- Job: the bay-side long member of the left track frame on a tracked rescue carrier. It carries a floor sheet and a motor's mounting plate.
- Datum: rear end, bay-side face. The frame is 1,433 mm long outside, with a cross bar closing each end.
- Height: 50 mm, from the strut tops to the floor sheet.
- Three struts, each 90 mm wide, support it from below at 260, 722 and 1,184 mm. Cross ties, 25 mm wide, meet its outer face at the same places.
- The motor plate, 160 mm wide, stands on top, centred at 161 mm and 12 to 18 mm from the bay-side face.
- A chain guard's back plate hangs below on two M6 screws at 118 and 163 mm, 12.5 mm from the bay-side face.
- Load: chain pull under the brake bends it with up to 370 N m at the rear strut's edge, 215 mm from the datum.
- Mud, rain and hosing. 300 a year.

The rail has to be 50 mm high, stiff in the vertical plane and easy to weld to on every side. A 50 x 25 x 2.5 mm box tube in S235 does that with one saw cut at each end.

Its section modulus is about 4,060 mm³, so the 370 N m gives 370,000 / 4,060 = 91 MPa even if the floor and the outer rail take no share. The 25 mm width gives the motor plate a seat with room for a weld on both sides.

Both ends are mitred at 45°, with the long face toward the bay. The cross bars then close the tube, and no open end is left to fill with mud.

The M6 screws need more thread than a 2.5 mm wall offers. The underside therefore has two 9 mm holes, countersunk to 10 mm, for rivet nuts that sit flush under the guard's flange.

The part in CadQuery (millimetres):

```python
"""Left inner rail, about the middle of its length and section. X points forward, and the bay-side face is at y = -12.5.

FRONT, REAR and BACK_SCREW_X are measured along the carrier from its middle; the brief's datum, the rear end, is at REAR.
"""

import cadquery as cq

FRONT, REAR = 725, -708
RAIL_W, RAIL_H, RAIL_WALL = 25, 50, 2.5
TUBE_R = 4  # corner radius of all box sections
RAIL_X = (FRONT + REAR) / 2
BACK_SCREW_X = (-590, -545)
NUT_SEAT = {6: (9, 10)}


def box_tube(length, w, h, wall):
    """A sawn box section along x, about its middle."""
    bore = (
        cq.Workplane("XY")
        .box(length, w - 2 * wall, h - 2 * wall)
        .edges("|X")
        .fillet(TUBE_R - wall)
    )
    return cq.Workplane("XY").box(length, w, h).edges("|X").fillet(TUBE_R).cut(bore)


def mitred_rail(length):
    """A rail along x whose long face is at -y."""
    middle = (length - RAIL_W) / 2  # half length at y = 0
    mitres = (
        cq.Workplane("XY")
        .polyline([
            (-middle - RAIL_W, -RAIL_W),
            (middle + RAIL_W, -RAIL_W),
            (middle - RAIL_W, RAIL_W),
            (-middle + RAIL_W, RAIL_W),
        ])
        .close()
        .extrude(RAIL_H, both=True)
    )
    return box_tube(length, RAIL_W, RAIL_H, RAIL_WALL).intersect(mitres)


hole, head = NUT_SEAT[6]

# countersunk holes through the bottom wall only
result = (
    mitred_rail(FRONT - REAR)
    .faces("<Z")
    .workplane(origin=(0, 0, 0))
    .pushPoints([(x - RAIL_X, 0) for x in BACK_SCREW_X])
    .cskHole(hole, head, 90, depth=RAIL_H / 2)
)
```
